One half of the housing of a drone's spray head. A mirrored half closes against it on the upright mid-plane. Datum: on the disc motor's axis, z up, y in the mid-plane.

- Disc motor: sealed, 34 mm across, from z = −46 to −108, shaft downward. It must neither turn nor rattle, and an O-ring 34 × 2 may be used.
- Carrying tube: 28 mm across, in the mid-plane, leaning 11° from the motor's axis, toward +y as it rises; the two axes cross at the datum. It ends 4 mm above the datum and has a cross hole for an M4 bolt 12 mm above its end. The motor's cable comes down inside it.
- Feed pipe: 6 mm, parallel to the motor at y = −33, with a rubber bush 24 mm across and 10 mm long.
- The head weighs 0.4 kg; landings reach 2 g.
- Pesticide mist, and hosing down.
- It must open for a change of motor. 4,000 a year.

All three neighbours have their axes in the mid-plane. Each half therefore gets plain half-round beds that leave a two-part mould without slides. Glass-filled nylon resists the spray and keeps the beds stiff.

The motor lies in a 34.2 mm bed between a shoulder above and a lip below, so it can't drop. At z = −55 a groove 1.5 mm deep holds the O-ring. The space there is 1.6 mm for a 2 mm cord, a 20 % squeeze, which grips the motor and takes up the play.

The neck clasps the last 24 mm of the tube, which stands on a step. The M4 bolt passes through both shells and the tube, so it clamps and locks at once. Below, two 3 mm ears at y = ±24.5 take M3 screws.

The feed pipe has its own pod at the side. Its 23 mm bed squeezes the 24 mm bush. Walls are about 2.5 mm round most of the head, and the space above the motor is left open for the cable.

The part in build123d (millimetres):

```python
"""Right nozzle shell. Two shells close on each other round the post. An O-ring grips the disc's motor, and a rubber bush the feed pipe."""

from math import cos, radians, sin
from build123d import *

POST_D = 28
POST_TOP = 9
POST_L = 181
POST_BOLTS = (36, 178)
NOZZLE_AT, NOZZLE_LEAN, NOZZLE_R, NECK_SEAT = 194, 11, 21, 19
SPIN_MOTOR_D, SPIN_MOTOR_TOP, SPIN_MOTOR_LOW, GRIP_Z = 34, -46, -108, -55
NOZZLE_EARS, EAR_T = [(-24.5, -88), (24.5, -88)], 3
FEED_Y = -33
FEED_D = 6
ADD = Mode.ADD
CUT = Mode.SUBTRACT


def polar(r, angle):
    return r * cos(radians(angle)), r * sin(radians(angle))


def outline(points, inset=0):
    """A polygon of (x, y) or (x, y, corner radius)."""
    with BuildSketch() as s:
        turn = sum(a[0] * b[1] - a[1] * b[0] for a, b in zip(points, [*points[1:], points[0]]))
        Polygon(*[p[:2] for p in points][::1 if turn > 0 else -1], align=None)
        for x, y, r in (p for p in points if len(p) == 3):
            fillet(s.vertices().sort_by_distance((x, y, 0))[0], r)
    return Face(s.face().outer_wire().offset_2d(-inset)) if inset else s.face()


def rect(x0, x1, y0, y1, r=0):
    with BuildSketch() as s, Locations(((x0 + x1) / 2, (y0 + y1) / 2)):
        RectangleRounded(abs(x1 - x0), abs(y1 - y0), r) if r else Rectangle(abs(x1 - x0), abs(y1 - y0))
    return s.face()


def centred(w, h, r=0, at=(0, 0)):
    return rect(at[0] - w / 2, at[0] + w / 2, at[1] - h / 2, at[1] + h / 2, r)


def disc(d, at=(0, 0)):
    return Face(Wire.make_circle(d / 2, Plane((*at, 0))))


def pad(sketch, start, end, draft=0, mode=ADD, on=Plane.XY):
    """Extrudes a sketch (or several) from one height over the plane to another; draft narrows it on the way."""
    solids = []
    for face in sketch if isinstance(sketch, list) else [sketch]:
        solid = Solid.extrude(Pos(0, 0, start) * face, (0, 0, end - start))
        if draft:
            sides = [f for f in solid.faces() if abs(f.normal_at().Z) < 0.5]
            solid = solid.draft(sides, Plane((0, 0, start), z_dir=(0, 0, end - start)), draft)
        solids.append(solid.moved(on.location))
    add(solids, mode=mode)


def holes(spots, d, start, end, on=Plane.XY, draft=0):
    pad([disc(d, at) for at in spots], start, end, draft, CUT, on)


def spin(profile, mode=ADD, on=Plane.XY):
    """Revolves a profile of (radius, height) about the plane's normal."""
    add(Solid.revolve(Plane.XZ * outline(profile), 360, Axis.Z).moved(on.location), mode=mode)


ENDS = [Rot(0, 0, 0), Rot(0, 0, 180)]
NECK = Plane(Rot(-NOZZLE_LEAN, 0, 0) * ENDS[1])
NECK_BOLT = polar(NOZZLE_AT - POST_BOLTS[1], 90 - NOZZLE_LEAN)
BARREL, FEED = Plane(ENDS[1]), Plane(Pos(0, FEED_Y, 0) * ENDS[1])


def nozzle_skin():
    with BuildPart() as p:
        spin([(0, 4), (15, 4), (NOZZLE_R, -8), (NOZZLE_R, -62), (19.5, -66), (19.5, SPIN_MOTOR_LOW - 2.4, 2), (0, SPIN_MOTOR_LOW - 3.2)], on=BARREL)
        spin([(0, 29), (16.4, 28), (18.4, -9), (0, -9)], on=NECK)
        spin([(0, -9), (9, -10), (14, -18), (14, -58), (9, -64), (0, -65)], on=FEED)
        pad(disc(11, NECK_BOLT), 0, NECK_SEAT, 2, on=Plane.YZ)
        pad([centred(14, 9, 4, (y * 0.89, z)) for y, z in NOZZLE_EARS], 0, EAR_T, 2, on=Plane.YZ)
        split(bisect_by=Plane.YZ, keep=Keep.TOP)
    return p.part


r, post_end = SPIN_MOTOR_D / 2 + 0.1, NOZZLE_AT - POST_TOP - POST_L
with BuildPart() as p:
    add(nozzle_skin())
    spin([(0, -1), (14, -2), (18.5, -9), (18.5, SPIN_MOTOR_TOP + 2.4), (13, SPIN_MOTOR_TOP + 2.2), (13, SPIN_MOTOR_TOP + 0.2), (r, SPIN_MOTOR_TOP),
          (r, GRIP_Z + 1.4), (r + 1.5, GRIP_Z + 1.3), (r + 1.5, GRIP_Z - 1.3), (r, GRIP_Z - 1.4), (r, SPIN_MOTOR_LOW), (8, SPIN_MOTOR_LOW - 0.4), (8, -115), (0, -115)], CUT, BARREL)
    spin([(0, 31), (POST_D / 2, 31), (POST_D / 2, post_end), (12.5, post_end - 0.2), (12.5, -6), (0, -6)], CUT, NECK)
    spin([(0, 0), (FEED_D / 2, 0), (FEED_D / 2, -12), (7.6, -12.4), (11.5, -18.7), (11.5, -57), (7.7, -61.6), (FEED_D / 2, -62), (FEED_D / 2, -70), (0, -70)], CUT, FEED)
    holes([NECK_BOLT], 4.3, 0, 25, Plane.YZ)
    holes(NOZZLE_EARS, 3.3, 0, EAR_T, Plane.YZ)

result = p.part
```
